The robot's laser head, about 0.1 kg, turns at 330 rpm on this fixed base. Datum: the head's axis; z up from the base's underside, −y forward.

- Shell: 5.2 mm bosses at z 0, at (−30, ±29), (38, −22) and (33, 31), for 2.2 mm screws. The pocket leaves 39 mm round the axis, 15 round the motor and 5 round each screw.
- Motor: at (52, 8), hanging below; can 24.4, pilot 6, two M2 holes 17 apart, square to the line to the axis. Its pulley starts at z 3.1.
- Bearing: 6804 (20 x 32 x 7), underside at z 3, inner ring fixed.
- Power coil: 16 mm across, z 2 to 9, inside the bearing; its 11 x 4.2 contact block passes down.
- Head: rim radius 34, from z 2.7. Inside it, three screw bosses at radius 25 reach down to z 6, and its own coil, 16 mm across, to z 9.6.
- Light fork on the head, behind the axis: radius 23.6, gap 2.6, z 2.6 to 6.4. It wants 15 pulses a turn, one short as the head looks forward.

1,000,000 a year.

Bearing, motor and encoder must keep their places to each other, so one flat moulding carries all three. PC-ABS is stiff enough in a 2 mm plate and, unlike acetal, takes epoxy well. That matters because bearing and coil are bonded, not pressed, and a bond doesn't squeeze the thin ring.

The bearing sits on a hollow spigot of 19.95 mm, over a shoulder at z 3. The coil lies in the spigot's 16.1 mm bore, which leaves a wall of 1.7 to 1.9 mm. A 12.6 mm hole below it passes the contact block, whose diagonal is 11.8 mm. The spigot ends at z 9, level with the fixed coil, so the head's coil turns 0.6 mm above it. A spigot as high as the bearing, to z 10, would take that coil 0.4 mm deep into its 16.4 mm mouth with only 0.2 mm a side, which the play of moulding, bonds and glued coil can use up. The bearing is 7 mm wide, and 6 mm of spigot, lead-in included, carry it.

Fifteen teeth stand in a ring of radius 23.6 mm. They are 1.2 mm thick, so the fork's gap leaves 0.7 mm on each side. The rear tooth is half as wide and gives the short pulse.

The motor's screw holes are countersunk, so that no heads stand up beside the pulley. The outline is a belt round head, motor and screws, and the mould needs no slides.

CAD program (build123d, mm):

```python
"""Scanner base, drawn where it sits in the robot: the head's axis is at (0, 100), the underside at z 57, and the nose points to -y."""

import math
from build123d import *

def polar(radius, angle, centre=(0, 0)):
    return centre[0] + radius * math.cos(math.radians(angle)), centre[1] + radius * math.sin(math.radians(angle))


def heading(a, b):
    return math.degrees(math.atan2(b[1] - a[1], b[0] - a[0]))


def from_nose(radius, angle):
    return polar(radius, angle - 90)


DRAFT = 1
GRIP = 3
SMALL_CLEAR = 2.5
TURRET = (0, 100)
SCANNER_MOTOR = (24.4, 12.3, 6, 17, 2)
BASE_Z = 57
BEARING_Z = 60
SCANNER_MOTOR_AT = (52, 108)
SCANNER_SCREWS = [(-30, 129), (-30, 71), (38, 78), (33, 131)]
SCANNER_PLAN = [(*TURRET, 38), (*SCANNER_MOTOR_AT, 14), *[(*p, 4.2) for p in SCANNER_SCREWS]]
BOND = 0.1
CROWN_R = 23.6
CROWN_T = 1.2
CROWN_TOP = 62.6
CROWN_TEETH = 15


def outline(*points):
    """A polygon; a third number rounds that corner."""
    with BuildSketch() as sketch:
        Polygon(*[p[:2] for p in points], align=None)
        for p in points:
            if len(p) > 2 and p[2]:
                fillet(sketch.vertices().sort_by_distance((*p[:2], 0))[0], p[2])
    return sketch.sketch


def discs(points, d):
    with BuildSketch() as sketch:
        with Locations(*points):
            Circle(d / 2)
    return sketch.sketch


def disc(d, at=(0, 0)):
    return discs([at], d)


def sector(inner, outer, start, end, r=0):
    """Part of a ring about the origin, between two angles from the nose (-y)."""
    with BuildSketch() as sketch:
        with BuildLine():
            for radius in (inner, outer):
                CenterArc((0, 0), radius, start - 90, end - start)
            for angle in (start, end):
                Line(from_nose(inner, angle), from_nose(outer, angle))
        make_face()
        if r:
            fillet(sketch.vertices(), r)
    return sketch.sketch


def hull(circles, grow=0):
    """The outline of a belt laid round circles (x, y, radius)."""
    circles, chain = [(x, y, r + grow) for x, y, r in circles], []
    for step in range(360):
        u, v = polar(1, step + 0.5)
        far = max(circles, key=lambda c: c[0] * u + c[1] * v + c[2])
        if far not in chain[-1:]:
            chain.append(far)
    chain = chain[:-1] if chain[0] == chain[-1] else chain
    runs = list(zip(chain, chain[1:] + chain[:1]))
    normals = [heading(a, b) - math.degrees(math.acos((a[2] - b[2]) / math.dist(a[:2], b[:2]))) for a, b in runs]
    with BuildSketch() as sketch:
        with BuildLine():
            for k, (a, b) in enumerate(runs):
                CenterArc(a[:2], a[2], normals[k - 1], (normals[k] - normals[k - 1]) % 360)
                Line(polar(a[2], normals[k], a), polar(b[2], normals[k], b))
        make_face()
    return sketch.sketch


def prism(sketch, start, end, draft=0, on=Plane.XY):
    """The sketch drawn from start to end along the plane's normal, narrowing by draft as it goes."""
    with BuildPart() as solid:
        extrude(sketch, abs(end - start), taper=draft)
    part = solid.part if solid.part.center().Z * (end - start) > 0 else solid.part.mirror(Plane.XY)
    return on.offset(start).location * part


def turned(profile, at=(0, 0), on=Plane.XY):
    """A profile in (radius, height) turned about the plane's normal."""
    with BuildPart() as solid:
        revolve(Plane.XZ * profile, Axis.Z)
    return on.location * Pos(*at) * solid.part


def pad(*args, **words):
    add(prism(*args, **words))


def pocket(*args, **words):
    add(prism(*args, **words), mode=Mode.SUBTRACT)


def motor_screws(at, motor, toward):
    """A motor's two face screws lie across the line to the axis that it drives."""
    return [polar(motor[3] / 2, heading(at, toward) + side * 90, at) for side in (1, -1)]


def motor_seat(at, motor, toward, face, inside, on=Plane.XY, sunk=True):
    """Pilot bore and screw holes in a wall that has the motor on face."""
    screws, thread = motor_screws(at, motor, toward), motor[4]
    pocket(disc(motor[2] + 0.1, at), face, inside, on=on)
    pocket(discs(screws, thread + 0.2), face, inside, on=on)
    if sunk:
        pocket(discs(screws, 2.24 * thread), inside, inside + math.copysign(0.62 * thread - 0.1, face - inside), 45, on)


top = BASE_Z + 2
with BuildPart() as base:
    pad(hull(SCANNER_PLAN), BASE_Z, top)
    pad(disc(23.4, TURRET), top, BEARING_Z, DRAFT)
    # A 6804 bearing, 20 x 32 x 7, is bonded on the spigot, and the coil in it
    r, end = 10 - BOND / 4, BEARING_Z + 6  # level with the fixed coil, so that the head's coil turns clear above
    add(turned(outline((0, BEARING_Z), (r, BEARING_Z), (r - 0.07, end - 0.5), (r - 0.5, end), (0, end)), TURRET))
    pocket(disc(16 + BOND, TURRET), end, top)
    pocket(disc(16.4, TURRET), end, top + GRIP, DRAFT)
    pocket(disc(12.6, TURRET), BASE_Z, top)
    pitch = 360 / CROWN_TEETH  # the encoder's crown; its narrow rear tooth passes the fork as the laser looks ahead
    for k in range(CROWN_TEETH):
        half = pitch / (4 if k else 8)
        tooth = sector(CROWN_R - CROWN_T / 2, CROWN_R + CROWN_T / 2, 180 + k * pitch - half, 180 + k * pitch + half)
        add(Pos(*TURRET) * prism(tooth, top, CROWN_TOP, DRAFT))
    pocket(discs(SCANNER_SCREWS, SMALL_CLEAR), BASE_Z, top)
    motor_seat(SCANNER_MOTOR_AT, SCANNER_MOTOR, TURRET, BASE_Z, top)

result = base.part
```
